A fitter reaches the cable clip, earth screw and motor plugs in a painting robot's neck through a hand hole, and this lid closes it; it is opened only for service. The hole is 68 × 60 mm with 10 mm corners, in a flat machined land of 98 × 86 mm, with M4 threads at (±41, ±36), (±41, 0) and (0, ±36) mm from its middle and a soft gasket 1 mm thick on the land. Air inside stands 2 kPa above the booth and must not leak, overspray is wiped off the outside with solvent, and 400 lids are needed a year.

The air pushes with only 2,000 Pa × 0.068 × 0.060 m = 8 N, so pressure does not set the thickness. The lid has to stay flat between screws up to 41 mm apart and squeeze the gasket evenly. I take 4 mm of 5052-H32.

A flat plate needs no tooling: it is cut by laser with its eight 4.5 mm holes, tumbled to take off the edges, and painted against solvent. At 96 × 84 mm it ends 1 mm inside the land on every side. That leaves 6 to 7 mm of metal outside the hole centres, and the same width of land between them and the opening. The corners are rounded to 7 mm.

Painted all over, the lid would have no sure path to earth. The gasket and the paint under the screw heads can insulate it, and a charge wiped onto it could then spark in solvent vapour. So before painting, a ring 9 mm across is masked round the upper middle hole on the outer face, and the 7.6 mm button head lands wholly on bare metal. The screw there is bare stainless steel, M4 × 12, and goes in without threadlocker, so that it ties the lid to the earthed neck; the other seven are locked and hold the lid still. I ask the neck's designer to keep the thread behind it free of paint.

The model, in build123d:

```python
"""Turret hatch."""

from typing import NamedTuple
from build123d import *

class Hatch(NamedTuple):
    """A hand hole and its lid."""
    plane: Plane
    size: tuple
    window: tuple
    spots: list


def corners(u, v, centre=(0, 0)):
    return [(centre[0] + a * u, centre[1] + b * v) for a, b in ((1, 1), (-1, 1), (-1, -1), (1, -1))]


def back(x, z=0, y=0):
    return Plane((x, y, z), (0, -1, 0), (-1, 0, 0))


CLEAR = {3: 3.4, 4: 4.5, 5: 5.5, 6: 6.6, 8: 9, 10: 11, 12: 14}
HATCH_T = 4
TURRET_HATCH = Hatch(back(-74, 362), (96, 84), (68, 60), corners(41, 36) + [(41, 0), (0, 36), (-41, 0), (0, -36)])


def rounded(size, radius, plane=Plane.XY):
    with BuildSketch(plane) as sketch:
        RectangleRounded(*size, radius)
    return sketch.sketch


def discs(d, plane=Plane.XY, spots=((0, 0),)):
    with BuildSketch(plane) as sketch:
        with Locations(*spots):
            Circle(d / 2)
    return sketch.sketch


def plate(shape, thickness, *cutouts):
    with BuildPart() as part:
        extrude(shape, thickness)
        for cutout in cutouts:
            extrude(cutout, thickness, mode=Mode.SUBTRACT)
    return part.part


def screw_holes(screw, spots):
    return discs(CLEAR[screw], spots=spots)


hatch = TURRET_HATCH

# Painted, but for a ring 9 across round the hole at (0, 36) on the outer face, z = HATCH_T: a bare screw earths the lid there
result = plate(rounded(hatch.size, 7), HATCH_T, screw_holes(4, hatch.spots))
```
